The nipple carries one suction cup under a gripper bar and houses its shut-off valve. Datum: the bar's face, z towards the cup, which hangs down. The cup pulls 39 N.

- Bar: G1/4 thread from z −1.2 to −7, under a 16.8 mm counterbore for a 13 × 1.5 O-ring. A joint that may stand slightly proud lies 10 mm from the axis.
- Cup: silicone, with a 4 mm floor and a 14.5 mm hole, then an 18 mm recess. It is changed by hand.
- Valve: a 6 mm steel ball, 0.88 g, lies open by its weight and must rise on to its seat at about 0.55 Nl/s. The seat is a disc, 9.33 to 9.345 mm in diameter and 4 mm thick, that the ball meets on a 4.24 mm circle. Vacuum and the ball's blows push the disc towards the bar.
- Screen: a disc of 12.1 × 1.5 mm with a springy rim, on the cup side, cleaned in place.

We use 5,500 a year.

I turn it from 19 mm hexagon bar in 6061-T6, so the spanner flats come with the stock. A round face 1 mm high presses on the bar and lifts the hexagon's corners, which reach 11 mm from the axis, over the joint.

The neck is 5 mm long for a 4 mm floor, so the floor gets fully past the bead. The bead is 17.4 mm, 20 % over the cup's hole, and tapers to 14 mm to lead the cup on.

The ball's room is 8.2 mm wide. At 0.55 Nl/s the air in the gap moves at 22 m/s, and its pressure on the ball about equals the ball's weight. A web left in the solid, 1 mm thick in the middle with three 3.2 mm holes, keeps the ball in. It also spares the screen any load. The lift is 2.5 mm.

The seat goes in from the thread end, against a shoulder in a 9.3 H7 bore. That bore lies inside the hexagon and the round face, where the wall is thick enough for a press fit.

The part in build123d (millimetres):

```python
"""Nipple."""

import math
from build123d import *

LEAD_IN, MOUTH_CHAMFER = 0.5, 0.3
G14_D = 13.16
POINT_ANGLE = 118  # twist drills
HEX_AF, HEX_H = 19, 5
SEAL_FACE_D, SEAL_FACE_H = 18.8, 1  # lifts the hexagon's corners clear of the joint in the bar
STUD_L, RELIEF_D, RELIEF_L = 8, 11.2, 2  # G1/4 stud, short as on pneumatic fittings
NECK_D, NECK_L = 15, 5  # longer than the cup's floor is thick, so that the floor gets past the bead
BEAD_D, BEAD_H, BEAD_TOP_D, BEAD_LAND, BEAD_EDGE_R = 17.4, 4.5, 14, 0.6, 0.4
HEX_CORNER_D = HEX_AF / math.cos(math.radians(30))
NIPPLE_TOP = HEX_H + NECK_L + BEAD_H
SCREEN_D = 12
SCREEN_H = 1.5
CAGE_T, CAGE_HOLES, CAGE_HOLE_D, CAGE_HOLE_R = 1, 3, 3.2, 2.4  # the web under the screen that stops the ball and keeps it in
BALL_D, BALL_ROOM_D, BALL_LIFT = 6, 8.2, 2.5  # the gap round the ball sets the flow that lifts it
VALVE_D = 9.3
VALVE_H = 4
VALVE_MOUTH_D = 4.6
VALVE_ENTRY_D = 9.5
CAGE_Z = NIPPLE_TOP - SCREEN_H - CAGE_T  # the drill's point, in whose cone the open ball lies
BALL_Z = CAGE_Z - BALL_D / 2 / math.sin(math.radians(POINT_ANGLE / 2)) - BALL_LIFT
VALVE_TOP = BALL_Z - BALL_D / math.sqrt(2) + VALVE_MOUTH_D / 2  # the ball lies in a cone of 90 degrees


def taper(d_large, d_small, angle):
    """Length of a cone of that included angle between two diameters."""
    return (d_large - d_small) / 2 / math.tan(math.radians(angle / 2))


def outline(points):
    """A closed sketch through (x, y), or (x, y, radius) where the corner is rounded."""
    with BuildSketch() as sketch:
        with BuildLine():
            Polyline(*[p[:2] for p in points], close=True)
        make_face()
        for x, y, radius in (p for p in points if len(p) == 3):
            fillet(sketch.vertices().sort_by_distance((x, y, 0))[0], radius)
    return sketch.sketch


def turned(points):
    """The solid of revolution about z of a half section, given as (diameter, z) or (diameter, z, radius)."""
    section = outline([(p[0] / 2, *p[1:]) for p in points])
    with BuildPart() as solid:
        with BuildSketch(Plane.XZ):
            add(section)
        revolve(axis=Axis.Z)
    return solid.part


over, bead_z, screen_z, valve_foot = HEX_CORNER_D + 1, HEX_H + NECK_L, NIPPLE_TOP - SCREEN_H, VALVE_TOP - VALVE_H
outside = [(RELIEF_D, -STUD_L), (G14_D, taper(G14_D, RELIEF_D, 90) - STUD_L), (G14_D, -RELIEF_L), (RELIEF_D, -RELIEF_L), (RELIEF_D, 0),
           (SEAL_FACE_D, 0), (SEAL_FACE_D, SEAL_FACE_H), (over, SEAL_FACE_H), (over, HEX_H - taper(over, HEX_AF, 120)), (HEX_AF, HEX_H), (NECK_D, HEX_H), (NECK_D, bead_z),
           (BEAD_D, bead_z, BEAD_EDGE_R), (BEAD_D, bead_z + BEAD_LAND), (BEAD_TOP_D, NIPPLE_TOP)]
inside = [(SCREEN_D + 2 * MOUTH_CHAMFER, NIPPLE_TOP), (SCREEN_D, NIPPLE_TOP - MOUTH_CHAMFER), (SCREEN_D, screen_z), (0, screen_z),
          (0, CAGE_Z), (BALL_ROOM_D, CAGE_Z - taper(BALL_ROOM_D, 0, POINT_ANGLE)), (BALL_ROOM_D, VALVE_TOP), (VALVE_D, VALVE_TOP), (VALVE_D, valve_foot),
          (VALVE_ENTRY_D, valve_foot - LEAD_IN), (VALVE_ENTRY_D, MOUTH_CHAMFER - STUD_L), (VALVE_ENTRY_D + 2 * MOUTH_CHAMFER, -STUD_L)]
profile = turned(outside + inside)
with BuildPart() as nipple:
    with BuildSketch(Plane.XY.offset(-STUD_L)):
        RegularPolygon(HEX_AF / 2, 6, major_radius=False)
    extrude(amount=STUD_L + NIPPLE_TOP)
    add(profile, mode=Mode.INTERSECT)
    with PolarLocations(CAGE_HOLE_R, CAGE_HOLES):
        Hole(CAGE_HOLE_D / 2)

result = nipple.part
```
